Fresh helium has to cross a motor housing without mixing with the return gas that fills it. Design the pipe that carries it. The datum is the outer face of the housing's end plate.

At that end the pipe sits in a 9 mm hole, 11 mm long, which opens into a fitting. At the other it enters a 9 mm socket, from 106 to 116 mm. Just before this it crosses a 10 mm hole in a plate, from 96 to 106 mm. In between, the motor's flat and the housing's wall leave 10 mm. Both 9 mm holes have a 0.7 mm chamfer at 45° where the pipe enters.

Inside the pipe is 2.3 MPa, at most 2.5, and 2.6 g/s on average, drawn in pulses of about a third of each turn. Outside is 0.7 MPa. The housing is taken apart at service, so the pipe must pull out by hand. Small misalignments are certain. We make 300 pumps a year.

A pipe that plugs in at both ends needs no fastener. Each end has a 1.5 mm O-ring in a groove, squeezed 23% in its 9 mm hole. Both seals have the same diameter, so the pressure on the two ends balances and nothing drives the pipe out.

It is 115.4 mm long, 0.6 mm short of the socket's floor. The ends are 8.9 mm and can tilt a little. The middle stays at 9.525 mm, which clears its 10 mm of room; its shoulder stops the pipe after about 1.4 mm if it slides outwards.

The 5 mm bore carries the mean flow at 36 m/s. Even at three times that, the velocity pressure is about 1% of supply.

Turned from thick 304 tube, an end at a time, it keeps 0.85 mm of wall under the grooves. At 2.5 MPa that is stressed to about 9 MPa at the bore.

CAD program (OpenSCAD, mm):

```openscad
// Supply tube.

$fn = 96;
eps = 0.01;

GLAND = [1.15, 2];  // 1.5 mm O-ring cord: depth, width
CASE_X0 = -40;
VALVE_PORT = 5;
TUBE_SOCKET = 10;
END_X = -146;
LINE_D = 9;
SUPPLY_D = 9.525;
SUPPLY_END = 12;
SUPPLY_L = CASE_X0 + TUBE_SOCKET - END_X - 0.6;
CHAMFER = 0.5;

module rod(d, z0, z1) {
    translate([0, 0, z0])
        cylinder(d = d, h = z1 - z0);
}

module chamfered_rod(d, z0, z1, c) {
    hull() {
        rod(d - 2 * c, z0, z1);
        rod(d, z0 + c, z1 - c);
    }
}

module groove(inner, outer, z, width) {
    translate([0, 0, z])
        linear_extrude(width)
            difference() {
                circle(d = outer);
                circle(d = inner);
            }
}

module seal_groove(d, gland, middle) {
    depth = gland[0];
    width = gland[1];
    groove(d - 2 * depth, d + 1, middle - width / 2, width);
}

difference() {
    union() {
        chamfered_rod(LINE_D - 0.1, 0, SUPPLY_L, CHAMFER);
        rod(SUPPLY_D, SUPPLY_END, SUPPLY_L - SUPPLY_END);
    }
    rod(VALVE_PORT, -eps, SUPPLY_L + eps);
    for (z = [TUBE_SOCKET / 2, SUPPLY_L - TUBE_SOCKET / 2])
        seal_groove(LINE_D, GLAND, z);
}
```
